We need the shelf in a drone's nose that carries the avionics and holds the covers; 120 a year. It stands out from the frame's end beam with about 1 kg on it, at up to 4.4 g: full thrust with an empty load bay.

x runs forward from the middle of the load bay, y from the centreline.

- End beam: 20 wide on x 350; M6 bolts at y ±64, ±104.
- Upper cover: M4 from above at (400, ±76). Its skirt, 2 mm thick, has outside corners (308, 160), (376, 116), (417, 85), (520, 66), (535, 36), radii 20, 40, 40, 25, 20; it is drafted 1.5° inward going up; keep 0.5 mm clear.
- Lower cover: M4 from below at (410, ±44), (486, ±30).
- Circuit board on 8 mm spacers: M3 at x 369, 415, y ±30.
- Antenna bracket: M3 from above at (457, ±46).
- Flight controller, 42 × 60, taped on top at x 457; receiver, 30 × 44, taped underneath. Leads pass through near x 428.

Everything here mounts on one level, so a flat plate will do: 2 mm 5052-H32, laser-cut, with no bends.

It starts at the beam's inner face, x 340, and lies under all four leg bolts, which clamp it across the beam's full width. From there the edge follows the cover 3.2 mm inside its outer line, which leaves about 0.9 mm to the drafted skirt.

At the beam's outer edge the plate is about 245 mm wide. With 1 kg at 4.4 g, 100 mm out, it sees some 26 MPa.

Two millimetres is too thin for good threads, so the holes are sized for clinched fasteners: 5.4 mm for M4 nuts, and 4.2 mm for M3 nuts and the board's spacers. The covers can then be screwed on from one side. A 12 × 44 mm window with rounded corners lets leads pass between the board and the flight controller.

CAD program (CadQuery, mm):

```python
"""Front deck."""

import math
import cadquery as cq

SIGNS = (1, -1)
CLEAR = {3: 3.4, 4: 4.5, 5: 5.5, 6: 6.6, 8: 9}  # ISO 273 medium
CLINCH = {3: (4.2, 6.3, 1.5), 4: (5.4, 7.9, 2), 6: (8.7, 11, 4)}  # self-clinching nuts: shank, body, height
STANDOFF_D = {3: 4.2, 4: 7.1}
BEAM_W = 20
END_X = 350
SHEET_T = 2
LEG_Y = 84
LEG_BOLTS_Y = (LEG_Y - 20, LEG_Y + 20)
DECK_FROM, DECK_WINDOW_X = END_X - BEAM_W / 2, 428
MODULE_X = 392
MODULE_SCREWS = [(a * 23, b * 30) for a in SIGNS for b in SIGNS]
PILOT_X = 457
BRIDGE_HALF = 36
BRIDGE_FOOT = 16
WALL = 2
BAY_FROM = 166
SHOULDER = [(BAY_FROM, 160, 4), (308, 160, 20), (376, 116, 40), (417, 85, 40)]  # x, half width, radius
FRONT_PLAN = SHOULDER + [(520, 66, 25), (535, 36, 20)]
COVER_SCREW = (400, 76)
FRONT_TUB_SCREWS = [(410, 44), (410, -44), (486, 30), (486, -30)]


def outline(corners):
    """A closed wire through rounded corners (x, y, radius)."""
    points, runs = [cq.Vector(x, y) for x, y, _ in corners], []
    for k, ((_, _, radius), here) in enumerate(zip(corners, points)):
        back = (points[k - 1] - here).normalized()
        on = (points[(k + 1) % len(points)] - here).normalized()
        half = back.getAngle(on) / 2
        reach = radius / math.tan(half)
        middle = here + (back + on).normalized() * (radius / math.sin(half) - radius)
        runs.append((here + back * reach, middle, here + on * reach))
    start = runs[-1][-1]
    path = cq.Workplane("XY").moveTo(start.x, start.y)
    for first, middle, last in runs:
        path = path.lineTo(first.x, first.y).threePointArc((middle.x, middle.y), (last.x, last.y))
    return path.close()


def inset(corners, by):
    """An anticlockwise outline with each side moved inward."""
    points, moved = [cq.Vector(x, y) for x, y, _ in corners], []
    for k, (corner, here) in enumerate(zip(corners, points)):
        into = (here - points[k - 1]).normalized()
        out = (points[(k + 1) % len(points)] - here).normalized()
        left, right = cq.Vector(-into.y, into.x), cq.Vector(-out.y, out.x)
        there = here + (left + right) * (by / (1 + left.dot(right)))
        radius = max(corner[2] - math.copysign(1, into.cross(out).z) * by, 0.6)
        moved.append((there.x, there.y, radius))
    return moved


def both_sides(half):
    """The whole outline, anticlockwise, from its half on +y."""
    return [(x, -y, radius) for x, y, radius in half] + half[::-1]


LEG_BOLT_HOLES = [(END_X, s * y) for y in LEG_BOLTS_Y for s in SIGNS]
BRIDGE_SCREWS = [(PILOT_X, s * (BRIDGE_HALF + BRIDGE_FOOT - 6)) for s in SIGNS]
COVER_SCREWS = [(COVER_SCREW[0], s * COVER_SCREW[1]) for s in SIGNS]
FRONT_DECK_HOLES = [
    (CLEAR[6], LEG_BOLT_HOLES),
    (CLINCH[4][0], COVER_SCREWS + FRONT_TUB_SCREWS),
    (CLINCH[3][0], BRIDGE_SCREWS),
    (STANDOFF_D[3], [(MODULE_X + x, y) for x, y in MODULE_SCREWS]),
]


def deck_outline(plan):
    """Just inside the skirt of the cover, from the end beam on."""
    edge = inset(both_sides(plan), WALL + 1.2)[len(plan):][::-1]
    (x0, y0, _), (x1, y1, _) = edge[1:3]
    return both_sides([(DECK_FROM, y0 + (y1 - y0) * (DECK_FROM - x0) / (x1 - x0), 3), *edge[2:]])


window = (
    cq.Workplane("XY", origin=(DECK_WINDOW_X, 0, 0))
    .rect(12, 44)
    .extrude(SHEET_T)
    .edges("|Z")
    .fillet(5)
)

piece = outline(deck_outline(FRONT_PLAN)).extrude(SHEET_T).cut(window)
for d, places in FRONT_DECK_HOLES:
    piece = piece.faces(">Z").workplane(origin=(0, 0, SHEET_T)).pushPoints(places).hole(d)

result = piece
```
